At the rear of the pump's regulator three springs push outward, a nested pair in one room and a single one in another, and each room has a screw that sets its force. This cover carries both screws and takes the springs' force. Positions are side from the shaft's plane / height above the casing's pad, in mm.

The regulator's flat rear face has two 27 mm spring rooms, at +20/21 and -20/21. Into the first goes an M20 x 1.5 adjuster with a lock nut 30 mm across flats; into the second an M8 set screw with a 13 mm nut. Sealed heads inside the rooms keep the oil in. M6 threads for the cover are at -40/8, -3/7, -7/35 and +44/31.

At full travel the springs push with 980 and 340 N, and 4 bar of oil adds 230 N in each room. A spanner must reach both nuts with the cover in place. It must not touch the pad. Outdoors, oily, -20 to 95 °C, 3,000 a year.

The four M6 screws share 980 + 340 + 2 × 230 = 1,780 N, about 445 N each on average. Mild steel is enough for that, so the cover is milled from S235 flat bar and painted.

The plate is 12 mm thick, which gives the M8 set screw a thread of one and a half diameters. Round the M20 adjuster stands a boss, 36 mm across and 6 mm high. It lengthens that thread to 18 mm. It also lifts the large lock nut level with the tops of the M6 heads, which are 6 mm high too, so a spanner can swing over them. The boss is a little wider than the nut's corners, at 34.6 mm, and supports it fully.

The lower edge is 1 mm above the pad, so the cover seats only on the regulator's face. The screw holes are 6.6 mm. No seal groove is needed, because the adjusters' heads seal in their own rooms.

The part in build123d (millimetres):

```python
"""Spring cover.

x runs outward along the pump's shaft, with the regulator's rear face at x = 210; y is the side from the shaft's plane.
z runs up from the shaft's axis, with the casing's pad at z = 175.
"""

from collections import namedtuple
from math import radians, tan
from build123d import *

BARREL_D = 204
LEAD_IN = 1.2
LEAD_ANGLE = 30
POINT, GUN_POINT = 0.5 / tan(radians(70)), 0.3  # length of a 140 degree drill's point and of a gun drill's, in diameters
PITCH_R = 52
BODY_END = 210
SPRING_COVER_X = 222
SPRING_COVER_SCREWS = [(-40, 183), (-3, 182), (-7, 210), (44, 206)]
NUT_BOSS_D = 36
NUT_X = SPRING_COVER_X + 6
SPRING_COVER_OUTLINE = [(-50, 176, 3), (51, 176, 3), (51, 214, 5), (20, 220, 30), (-50, 214, 5)]
ROD_Y = 20
ROD_Z = 196
SQUEEZED, GROOVE_WIDTH = 0.78, 1.35
OUT = (1, 0, 0)
IN = (-1, 0, 0)
STANDING = (Align.CENTER, Align.CENTER, Align.MIN)
SIDES = {"X": Plane.YZ, "Y": Plane.ZX, "Z": Plane.XY}
M8 = (8, 1.25)
M20F = (20, 1.5)
Holes = namedtuple("Holes", "kind places way d depth pitch", defaults=(0,))  # drill, gun, ream, bore, sink, tap or lead
Gland = namedtuple("Gland", "places way ring")  # an O-ring's groove in a face
Pocket = namedtuple("Pocket", "side floor corners tool island floor_r", defaults=(0, 0))
Facing = namedtuple("Facing", "side floor")
Spigot = namedtuple("Spigot", "side floor d")  # a face round a spigot on the shaft's axis
Kidneys = namedtuple("Kidneys", "side floor arcs width tool floor_r", defaults=(0,))  # slots along the pistons' circle


def tapped(places, way, thread, depth):
    return Holes("tap", places, way, thread[0], depth, thread[1])


def mouth_d(d):
    return d + 2 * LEAD_IN * tan(radians(LEAD_ANGLE))


def gland_sizes(ring):
    """Inner and outer diameter and depth of a groove in a face."""
    return ring[0], ring[0] + 2 * GROOVE_WIDTH * ring[1], SQUEEZED * ring[1]


def at_x(x, points):
    return [(x, y, z) for y, z in points]


def facing(at, way):
    """A place with its z along way."""
    return Plane(origin=at, z_dir=way, x_dir=(-way[1] / way[0], 1, 0) if way[0] else OUT).location


def outline(corners):
    """Sketches a polygon with rounded corners."""
    with BuildSketch() as sketch:
        with BuildLine():
            Polyline([c[:2] for c in corners], close=True)
        make_face()
        for u, v, *radius in corners:
            if any(radius):
                fillet(sketch.vertices().sort_by_distance((u, v, 0))[0], radius[0])
    add(sketch.sketch)


def sketch_floor(cut):
    if isinstance(cut, Kidneys):
        for first, last in cut.arcs:
            with BuildLine(mode=Mode.PRIVATE) as path:
                CenterArc((0, 0), PITCH_R, first, last - first)
            SlotArc(path.wire(), cut.width)
    elif isinstance(cut, Spigot):
        Circle(BARREL_D)
        Circle(cut.d / 2, mode=Mode.SUBTRACT)
    else:
        outline(cut.corners)
        if cut.island:
            Circle(cut.island / 2, mode=Mode.SUBTRACT)


def recess(cut):
    """What is cut away above a floor."""
    plane = SIDES[cut.side[1]].offset(cut.floor)
    with BuildPart() as room:
        with BuildSketch(plane) as floor:
            sketch_floor(cut)
        extrude(floor.sketch, 200 if "+" in cut.side else -200)
        if getattr(cut, "floor_r", 0):
            fillet(room.faces().filter_by(plane).sort_by_distance(plane.origin)[0].edges(), cut.floor_r)
    return room.part


def machine(features):
    """Cuts a table of faces, pockets, glands and holes."""
    for cut in features.values():
        if isinstance(cut, Facing):
            split(bisect_by=SIDES[cut.side[1]].offset(cut.floor), keep=Keep.BOTTOM if "+" in cut.side else Keep.TOP)
        elif isinstance(cut, (Pocket, Spigot, Kidneys)):
            add(recess(cut), mode=Mode.SUBTRACT)
        elif isinstance(cut, Gland):
            inner, outer, depth = gland_sizes(cut.ring)
            with BuildSketch(*[facing(at, cut.way) for at in cut.places]) as mouth:
                Circle(outer / 2)
                Circle(inner / 2, mode=Mode.SUBTRACT)
            extrude(mouth.sketch, depth, mode=Mode.SUBTRACT)
        else:
            with Locations(*[facing(at, cut.way) for at in cut.places]):
                Cylinder(cut.d / 2, cut.depth, align=STANDING, mode=Mode.SUBTRACT)
                if cut.kind in ("drill", "gun", "tap"):
                    add(drill_shape(core_d(cut), core_depth(cut), GUN_POINT if cut.kind == "gun" else POINT), mode=Mode.SUBTRACT)
                elif cut.kind == "lead":
                    Cone(mouth_d(cut.d) / 2, cut.d / 2, cut.depth, align=STANDING, mode=Mode.SUBTRACT)


def drill_shape(d, depth, point):
    return Solid.make_cylinder(d / 2, depth) + Solid.make_cone(d / 2, 0, point * d, Plane.XY.offset(depth))


def core_d(hole):
    return round(hole.d - hole.pitch, 1)


def core_depth(hole):
    return hole.depth + 2 * hole.pitch


SPRING_COVER_CUTS = {"screw holes": Holes("drill", at_x(SPRING_COVER_X, SPRING_COVER_SCREWS), IN, 6.6, 13),
                     "power adjuster": tapped([(NUT_X, ROD_Y, ROD_Z)], IN, M20F, 21),
                     "flow screw": tapped([(SPRING_COVER_X, -ROD_Y, ROD_Z)], IN, M8, 15)}

with BuildPart() as cover:
    with BuildSketch(Plane.YZ.offset(BODY_END)):
        outline(SPRING_COVER_OUTLINE)
    extrude(amount=SPRING_COVER_X - BODY_END)
    with Locations(facing((SPRING_COVER_X, ROD_Y, ROD_Z), OUT)):  # lifts the adjuster's nut clear of the screw heads
        Cylinder(NUT_BOSS_D / 2, NUT_X - SPRING_COVER_X, align=STANDING)
    machine(SPRING_COVER_CUTS)

result = cover.part
```
